Three planet gears push this part round, and it turns a gearbox's output shaft. Take zero at the face toward the planets.

The planets run on hardened 3.00 mm pins, 12 mm long, spaced evenly on a 7.25 mm radius. The pins stand out 7 mm toward the planets and are held only here. In a knock of 4 N m each carries 184 N, centred 3.9 mm in front of zero.

The output shaft, 8 mm across, comes from the other side. It ends in a 6.03 mm square with 0.8 mm corner radii, of ductile steel, which can be supplied longer than needed. Up to 50 N pulls the shaft out of the carrier, and no extra piece may be used to hold it.

Room: 22.4 mm across inside the ring gear's teeth, and 5.4 mm between the planets and the shim on the far side. 30,000 a year, running in grease.

Pins and shaft are all pressed in, so the steel must be strong yet not brittle. I use 42CrMo4, turned from bar, with the square hole broached.

The thickness is 5 mm, which leaves the planets 0.4 mm of play and grips each pin over 5 mm. The load acts 3.9 + 2.5 = 6.4 mm from the middle of that grip. The peak pressure is 184 / 15 + 6 x 184 x 6.4 / (3 x 25) = 106 MPa, which this steel bears. The pin holes are 2.985 mm, 0.015 tight, reamed in a jig that locates in the square so that the three planets share the load.

The square is 6.00 mm, 0.03 tight on the shaft, so the drive has no play. On the planets' side a 90 degree countersink, 8.4 mm across, takes the shaft's end when it is riveted over, and that holds the 50 N. About 1.5 mm of steel remains between countersink and pin holes.

The outside is 21.6 mm, clear of the ring's teeth by 0.4 mm.

The model, in OpenSCAD:

```openscad
// Carrier.

$fn = 96;

MODULE = 0.5;
PLANET_TEETH = 17;
RING_TEETH = 46;
PLANETS = 3;
CARRIER_D = 21.6;
CARRIER_T = 5;
PIN_HOLE = 2.985;
SQUARE = 6;
SQUARE_R = 0.8;
RIVET_D = 8.4;
ORBIT_R = MODULE * (RING_TEETH - PLANET_TEETH) / 2;
eps = 0.01;

// A 90 degree cone, d across at z = 0 and narrowing upward.
module countersink(d, length) {
    translate([0, 0, -eps])
        cylinder(h = length + eps, r1 = d / 2 + eps, r2 = d / 2 - length);
}

module rounded_square(size, r) {
    offset(r = r)
        square(size - 2 * r, center = true);
}

difference() {
    linear_extrude(height = CARRIER_T)
        difference() {
            circle(d = CARRIER_D);
            rounded_square(SQUARE, SQUARE_R);
        }
    countersink(RIVET_D, CARRIER_T / 2);
    for (i = [0 : PLANETS - 1])
        rotate([0, 0, i * 360 / PLANETS])
            translate([ORBIT_R, 0, -eps])
                cylinder(h = CARRIER_T + 2 * eps, d = PIN_HOLE);
}
```
